The fork at the end of a robot's forearm, which holds the tilting tool head and its gears. Sizes in mm from the wrist centre, x forward, y across.

- Forearm: face at x −225, with a 90 recess 5 deep, four 9 mm holes at (±51, ±51) and a 6 mm dowel 56 below centre.
- Tool head: 70 wide, tilts ±120° about y. Bearings 85 outside at |y| 43 to 53; seals 75 outside, inboard of them.
- Input shaft along x: bearing pair 47 outside, x −159 to −141, held by a ring with four M4 screws on a 60 circle.
- Two cross shafts at x −99, in sleeves 80 outside, |y| 24 to 48, with 101 flanges, each held by three M4 screws on a 91 circle, one of them toward the forearm.
- Gears 123 across at the centre and 81 at x −99, from |y| 56 outwards, in grease.
- Load: 16 kg on the tool, 184 N m of twist at peak.
- Must pass a 180 square opening. 1,500 a year.

Every shaft here meshes with another, so I keep all their seats in one piece: a forked casting with both cheeks joined at the back. It is A356, because this weight hangs at the far end of the arm. At 1,500 a year a permanent mould pays, and the seats are bored afterwards. Cast walls parallel to the draw would stick in the mould, so they have 2° of draft. The slot widens up and down from 74 mm at mid-height to 79 mm at the top and bottom of the cheeks, and the neck and the flange narrow the same way. The seal seats keep at least 4.7 of their 6 mm, so the 5 mm seals are held over 4.2 mm or more. The rear bore widens from 78 mm at its floor to 82.7 mm at its mouth, which leaves the spigot 3.6 mm thick. The cheek faces and the back of the flange are milled flat, so their draft goes with the stock.

The slot is 74 mm wide at its narrowest, 2 mm clear of the tool head on each side. Each cheek has a 127 mm recess for the large gear, 2 mm clear all round. The outline follows the two gears at radii of 75 and 63 mm. That leaves an 11.5 mm rim, enough for seven M4 threads for a cover, and makes the fork 150 mm high.

The input bearing seat is 17.9 mm deep for an 18 mm pair, so the ring clamps the bearings before it touches the casting.

At the back, a 130 mm square flange, 18 mm thick at mid-height and 16 mm at the screws, takes four M8 threads. A 4 mm spigot centres it in the forearm, and the dowel fixes its angle.

CAD program (FreeCAD, mm):

```python
"""Wrist housing."""

import math
import FreeCAD as App
import Part
from FreeCAD import Vector


def polar(radius, angle, centre=(0, 0)):
    return centre[0] + radius * math.cos(math.radians(angle)), centre[1] + radius * math.sin(math.radians(angle))


def bolt_circle(diameter, count, start=0, centre=(0, 0)):
    return [polar(diameter / 2, start + 360 * k / count, centre) for k in range(count)]


def centres(a, b):
    """The distance between two gears of (module, teeth)."""
    return a[0] * (a[1] + b[1]) / 2


UPPER_ARM = 755
REGISTER = 0.08
LEAD_IN = 0.5
INDEX = 5  # width of the cast marks that line up across each joint at its zero
DRAFT = 2  # degrees, on the cast walls: up and down from mid-height, and back along the rear bore
LEAN = math.tan(math.radians(DRAFT))
CHEEK_PINION, CHEEK_WHEEL = (1.5, 52), (1.5, 80)
TUBE_END = 530
WRIST_FLANGE = 130
WRIST_SCREWS, WRIST_DOWEL = [(y, z) for y in (-51, 51) for z in (-51, 51)], (0, -56)
WRIST_BACK = TUBE_END - UPPER_ARM
CROSS = (-centres(CHEEK_PINION, CHEEK_WHEEL), 0)
CHEEK = [(0, 0, 75), (*CROSS, 63)]
FORK_HALF = 37
CHEEK_FLOOR = 54
CHEEK_FACE = 60
CHEEK_SCREWS = [*(polar(69.5, a) for a in (-100, -35, 35, 100)), *(polar(57.5, a, CROSS) for a in (110, 180, 250))]
SLEEVE_SCREWS = bolt_circle(91, 3, 180)
INPUT_FLOOR, INPUT_FACE, KEEPER_GRIP, KEEPER_SCREWS = -162, -158.9, 0.1, bolt_circle(60, 4, 45)
SCREWS = {3: (0.5, 3.4, 5.5, 2.5, 6.5), 4: (0.7, 4.5, 7, 3, 8), 5: (0.8, 5.5, 8.5, 4, 10), 6: (1, 6.6, 10, 5, 11), 8: (1.25, 9, 13, 6, 15), 10: (1.5, 11, 16, 8, 17.5)}

AXES = {"x": Vector(1, 0, 0), "y": Vector(0, 1, 0), "z": Vector(0, 0, 1)}


def level(axis, at, u, v):
    """A point on the plane across an axis: its u and v are the other two of x, y, z in their order."""
    return {"x": Vector(at, u, v), "y": Vector(u, at, v), "z": Vector(u, v, at)}[axis]


def outline(axis, at, corners):
    """A polygon of (u, v, corner radius) across an axis."""
    points = [level(axis, at, u, v) for u, v, _ in corners]
    bends = []
    for k, point in enumerate(points):
        radius = corners[k][2]
        if not radius:
            bends.append((point, point, point))
            continue
        back = (points[k - 1] - point).normalize()
        onward = (points[(k + 1) % len(points)] - point).normalize()
        half = back.getAngle(onward) / 2
        inward = (back + onward).normalize()
        reach = radius / math.tan(half)
        bends.append((point + back * reach, point + inward * (radius / math.sin(half) - radius), point + onward * reach))
    edges = []
    for k, (start, middle, end) in enumerate(bends):
        if corners[k][2]:
            edges.append(Part.Arc(start, middle, end).toShape())
        edges.append(Part.LineSegment(end, bends[(k + 1) % len(bends)][0]).toShape())
    return Part.Wire(edges)


def belt(axis, at, circles):
    """The outline drawn tight round circles (u, v, radius), given anticlockwise."""
    spans = []
    for a, b in zip(circles, [*circles[1:], circles[0]]):
        out = math.degrees(math.atan2(b[1] - a[1], b[0] - a[0]) - math.acos((a[2] - b[2]) / math.dist(a[:2], b[:2])))
        spans.append((level(axis, at, *polar(a[2], out, a)), level(axis, at, *polar(b[2], out, b)), out, b))
    edges = []
    for (start, end, out, b), (onward, _, next_out, _) in zip(spans, [*spans[1:], spans[0]]):
        middle = level(axis, at, *polar(b[2], out + (next_out - out) % 360 / 2, b))
        edges += [Part.LineSegment(start, end).toShape(), Part.Arc(end, middle, onward).toShape()]
    return Part.Wire(edges)


def pad(wire, axis, length):
    """Extrudes an outline along an axis."""
    return Part.Face(wire).extrude(AXES[axis] * length)


def spin(corners):
    """Revolves a section of (radius, z) about the z axis."""
    points = [Vector(radius, 0, z) for radius, z in corners]
    return Part.Face(Part.makePolygon([*points, points[0]])).revolve(Vector(0, 0, 0), Vector(0, 0, 1), 360)


# Holes are (axis, side, at, points, steps, lead-in), their steps (diameter, depth under the mouth)
def drilled(face, points, *steps):
    return (*face, points, steps, 0)


def tapped(face, points, size, depth, through=False):
    pitch = SCREWS[size][0]
    return (*face, points, [(size, depth)] + ([] if through else [(round(size - pitch, 1), depth + 3 * pitch)]), 0)


def reamed(face, points, size, depth):
    return (*face, points, [(size, depth), (size - (0.2 if size < 13 else 0.5), depth + 1)], LEAD_IN)


def seat(face, point, *steps):
    return (*face, [point], steps, LEAD_IN)


def bore(shape, table):
    """Cuts a table of holes; seats and reamed holes get a lead-in."""
    for axis, side, at, points, steps, lead in table.values():
        section, top = [(0, 0)] + ([(steps[0][0] / 2 + lead, 0)] if lead else []), lead
        for diameter, depth in steps:
            section += [(diameter / 2, -top), (diameter / 2, -depth)]
            top = depth
        tool = spin([*section, (0, -top)])
        turn = App.Rotation(Vector(0, 0, 1), AXES[axis] * side)
        shape = shape.cut([tool.transformed(App.Placement(level(axis, at, *p), turn).toMatrix()) for p in points])
    return shape


def cheek_holes(side):
    face = ("y", side, side * CHEEK_FACE)
    return {
        "wheel room": drilled(face, [(0, 0)], (127, CHEEK_FACE - CHEEK_FLOOR)),
        "pinion room": drilled(face, [CROSS], (103, 12)),
        "bearing": seat(("y", side, side * CHEEK_FLOOR), (0, 0), (85, 11), (75, CHEEK_FLOOR - FORK_HALF + 1)),
        "sleeve": seat(("y", side, side * 48), CROSS, (80, 25)),
        "sleeve screws": tapped(("y", side, side * 48), [(CROSS[0] + u, v) for u, v in SLEEVE_SCREWS], 4, 8),
        "cover": tapped(face, CHEEK_SCREWS, 4, 10)}


WRIST_HOLES = {
    "screws": tapped(("x", -1, WRIST_BACK), WRIST_SCREWS, 8, 18, through=True),
    "dowel": reamed(("x", -1, WRIST_BACK), [WRIST_DOWEL], 6, 9),
    "keeper face": drilled(("x", -1, INPUT_FLOOR), [(0, 0)], (74, INPUT_FACE - INPUT_FLOOR)),
    "input": seat(("x", -1, INPUT_FACE), (0, 0), (47, 18 - KEEPER_GRIP), (41, 30))}
KEEPER_HOLES = {"keeper": tapped(("x", -1, INPUT_FACE), KEEPER_SCREWS, 4, 11), "grease": drilled(("z", 1, 63.5), [(-104, 0)], (10, 11), (9, 26))}


def drafted(at, width, height, radius):
    """A panel across x whose sides lean in, up and down from mid-height."""
    end = width / 2 - LEAN * height / 2
    return outline("x", at, [(width / 2, 0, 100), (end, height / 2, radius), (-end, height / 2, radius), (-width / 2, 0, 100), (-end, -height / 2, radius), (end, -height / 2, radius)])


def wrist_casting():
    wide, front = FORK_HALF + 100 * LEAN, WRIST_BACK + 18
    slot = pad(outline("y", -50, [(90, -90, 0), (90, 90, 0), (-98, 90, 0), (-52, 11, 38), (-52, -11, 38), (-98, -90, 0)]), "y", 100)
    slot = slot.common(pad(outline("x", -100, [(-wide, -100, 0), (wide, -100, 0), (FORK_HALF, 0, 0), (wide, 100, 0), (-wide, 100, 0), (-FORK_HALF, 0, 0)]), "x", 200))

    wrist = pad(drafted(WRIST_BACK, WRIST_FLANGE, WRIST_FLANGE, 20), "x", front + 1 - WRIST_BACK)
    wrist = wrist.makeFillet(5, [e for e in wrist.Edges if abs(e.CenterOfMass.x - (front + 1)) < 1e-4])
    wrist = wrist.cut(pad(outline("y", -100, [(front, 0, 0), (front - 100 * LEAN, 100, 0), (0, 100, 0), (0, -100, 0), (front - 100 * LEAN, -100, 0)]), "y", 200))  # draft on the flange's front
    wrist = wrist.fuse(pad(belt("y", -CHEEK_FACE, CHEEK), "y", 2 * CHEEK_FACE))
    wrist = wrist.fuse(Part.makeLoft([drafted(WRIST_BACK + 10, 112, 114, 36), drafted(-110, 116, 122, 22)], True, True))
    wrist = wrist.fuse(Part.makeCylinder((90 - REGISTER) / 2, 4, Vector(WRIST_BACK - 4, 0, 0), Vector(1, 0, 0)))
    wrist = wrist.removeSplitter().cut(slot)
    depth = INPUT_FLOOR - (WRIST_BACK - 5)
    wrist = wrist.cut(Part.makeCone(39, 39 + depth * LEAN, depth, Vector(INPUT_FLOOR, 0, 0), Vector(-1, 0, 0)))
    mark = Part.makeBox(5, CHEEK_FLOOR - FORK_HALF - 1, INDEX, Vector(CHEEK[0][2] - 2.5, FORK_HALF + 1, -INDEX / 2))  # zero mark
    wrist = wrist.fuse(mark).removeSplitter()
    return wrist.cut(Part.makeCylinder(80.5 / 2, 47, Vector(CROSS[0], -23.5, CROSS[1]), Vector(0, 1, 0)))


wrist = wrist_casting()
for table in (WRIST_HOLES, KEEPER_HOLES, cheek_holes(1), cheek_holes(-1)):
    wrist = bore(wrist, table)

result = wrist
Part.show(result)
```
